- Rides on a slide's carriage and interrupts three fixed slotted light sensors: home and two limits.
- Datum: the carriage's flat side face, midway between its two M3 threads, which are 14 apart along the travel.
- Sensor slots: 6 high, centred 6 below the threads; mouth 4.5 from the face, bottom 11 from it.
- The sensors are placed for flag edges 14 either side of the datum.
- Once tripped, a limit must stay covered for another 25 mm of travel, until the end stops are fully crushed.
- Above the threads a cover rim leaves 4 mm beside the face.
- No load but its own weight; speed 500 mm/s. Clean room, 300 a year.

A leaf that passes through a slot and a flange that screws to a flat face make one angle, so this is 1 mm stainless 304, laser-cut and folded once.

The leaf is 28 long, which puts its edges at the required ±14 and keeps a limit covered over the full 25 mm. It reaches 10 from the face, 1 short of the slot's bottom. At 1 mm thick in a 6 mm slot it has 2.5 mm of air above and below, so its height needs no adjustment.

The flange stands up the carriage's side and takes two screws in 3.4 holes. It is only 1 mm thick, which leaves room for low screw heads beside the cover rim. The inside bend radius equals the sheet thickness.

The model, in FreeCAD:

```python
"""Sensor flag.

x runs out from the carriage's side, y along the travel, z up. The brief's datum, on the side face midway between the threads, lies at (27, 0, 59.5).
"""

import math
import FreeCAD as App
import Part
from FreeCAD import Vector

CLEAR = {3: 3.4, 4: 4.5, 5: 5.5}
NECK_X = 27
FLAG_L, FLAG_T, FLAG_R, FLAG_TIP_X, FLAG_Z, FLAG_TOP = 28, 1, 1, 37, 53, 64
FLAG_SCREW_Y = 7
FLAG_SCREW_Z = 59.5


def point(x, z):
    """A point of the section, on the flag's -y end."""
    return Vector(x, -FLAG_L / 2, z)


def line(start, end):
    return Part.LineSegment(point(*start), point(*end)).toShape()


def bend(radius):
    """A quarter of a circle about the bend's centre, from the upright to the foot."""
    x, z = NECK_X + FLAG_T + FLAG_R, FLAG_Z + FLAG_T + FLAG_R
    d = radius * math.sqrt(0.5)
    return Part.Arc(point(x - radius, z), point(x - d, z - d), point(x, z - radius)).toShape()


bend_x = NECK_X + FLAG_T + FLAG_R
bend_z = FLAG_Z + FLAG_T + FLAG_R

section = Part.Face(Part.Wire([
    line((NECK_X, FLAG_TOP), (NECK_X, bend_z)),
    bend(FLAG_R + FLAG_T),
    line((bend_x, FLAG_Z), (FLAG_TIP_X, FLAG_Z)),
    line((FLAG_TIP_X, FLAG_Z), (FLAG_TIP_X, FLAG_Z + FLAG_T)),
    line((FLAG_TIP_X, FLAG_Z + FLAG_T), (bend_x, FLAG_Z + FLAG_T)),
    bend(FLAG_R),
    line((NECK_X + FLAG_T, bend_z), (NECK_X + FLAG_T, FLAG_TOP)),
    line((NECK_X + FLAG_T, FLAG_TOP), (NECK_X, FLAG_TOP)),
]))
flag = section.extrude(Vector(0, FLAG_L, 0))

for y in (FLAG_SCREW_Y, -FLAG_SCREW_Y):
    flag = flag.cut(Part.makeCylinder(CLEAR[3] / 2, FLAG_T, Vector(NECK_X, y, FLAG_SCREW_Z), Vector(1, 0, 0)))

result = flag
Part.show(result)
```
